- Joins a steered drive wheel's fork to the slewing gear above it.
- Datum: the steering axis and the gear's lower face; x runs across the wheel.
- Gear: six M8 screws on a 139 mm circle, the first on x. They come from below.
- Fork cheek, below: 15 mm thick, x = 45 to 60 mm, 240 mm long, with an open window at the top of its middle, 156 mm long and 12 mm deep. Two ribs reach out to x = 126 mm.
- Wheel load: 6.5 kN in line with the axis.
- Tyre: turns below this part at x = -40 to 40 mm, with its top 18 mm under the gear's lower face.
- Cables of 11 and 6 mm come down the hollow axis and must leave beyond the cheek, 30° off x.
- End stops: two fixed sleeves of 24 mm at 165 mm radius. This part carries the sleeve that meets them, on an M10 screw. Peak steering torque is 450 N m.

The cheek stands 52.5 mm to one side of the wheel's load, so the joint sees 6.5 kN × 52.5 mm = 341 N m. The cheek's window leaves 42 mm to weld at each end, so the moment enters the plate over 84 mm of its width. At 12 mm thick that gives 169 MPa, under half the yield of S355, which also welds well to cheek and ribs.

The same 12 mm lets the 11 mm cable lie within the plate as it crosses the cheek's window. The slot is 130 × 28 mm and points at 30°, midway between two of the gear's screws, so it weakens neither seat. The screws are countersunk.

With a slot open below, the bent cables could bow down onto the tyre, which turns 6 mm under the plate. So the slot has a floor there: 2 mm sheet, 90 × 40 mm, welded under it from 28 mm behind the axis to 62 mm beyond it. That leaves 4 mm to the tyre. Past the floor the slot stays open, and the cables go down beyond the cheek.

The outline follows its neighbours. It stands 6 mm beyond cheek and ribs as a ledge for the welds, and a tongue runs out to 185 mm for the stop's M10 thread. A laser cuts outline and slot together; the small holes are drilled in a jig.

The part in OpenSCAD (millimetres):

```openscad
// Fork top. The origin lies on the steering axis at floor level, z up; the gear's lower face is at z = 268.

$fn = 96;

MODULE_Z = 313;
CARRIED_T = 12;
FORK_Y = 120;
RING_H = 28;
GEAR_T = 15;
GEAR_Z = RING_H + 2;
SLEW_STOP_R = 165;
CARRIED_Z = GEAR_Z + GEAR_T;
FORK_Z = MODULE_Z - CARRIED_Z - CARRIED_T;

RING_SCREW_D = 8;
RING_SCREW_CLEARANCE = 9;
RING_SCREW_PCD = 139;
STOP_SCREW_D = 10;
eps = 0.01;

// Rounds the outer and inner corners of an outline.
module rounded(radius) {
    offset(r = -radius) offset(delta = radius)
        offset(r = radius) offset(delta = -radius)
            children();
}

module slot(length, width) {
    hull()
        for (side = [-1, 1])
            translate([side * (length - width) / 2, 0])
                circle(d = width);
}

// A clearance hole with its countersink, from the head upwards.
module countersunk_hole(d, clearance, depth) {
    translate([0, 0, -eps]) {
        cylinder(d = clearance, h = depth + 2 * eps);
        cylinder(r1 = 1.12 * d + eps, r2 = d / 2, h = 0.62 * d + eps);
    }
}

module plate() {
    difference() {
        linear_extrude(CARRIED_T)
            difference() {
                rounded(12)
                    polygon([
                        [-90, -55],
                        [-20, -SLEW_STOP_R - 20],
                        [20, -SLEW_STOP_R - 20],
                        [50, -FORK_Y - 6],
                        [132, -FORK_Y - 6],
                        [132, FORK_Y + 6],
                        [-30, FORK_Y + 6],
                        [-90, 55]
                    ]);
                rotate(30) translate([45, 0]) slot(130, 28);  // cable way
            }

        // slewing ring screws
        for (k = [0:5])
            rotate(60 * k)
                translate([RING_SCREW_PCD / 2, 0, 0])
                    countersunk_hole(RING_SCREW_D, RING_SCREW_CLEARANCE, CARRIED_T);

        // tapped hole for the slew stop
        translate([0, -SLEW_STOP_R, -eps])
            cylinder(d = STOP_SCREW_D, h = CARRIED_T + 2 * eps);
    }
}

translate([0, 0, FORK_Z]) {
    plate();
    rotate(30)
        translate([17 - 90 / 2, -40 / 2, -2])
            cube([90, 40, 2]);  // welded floor, keeps the cables off the tyre
}
```
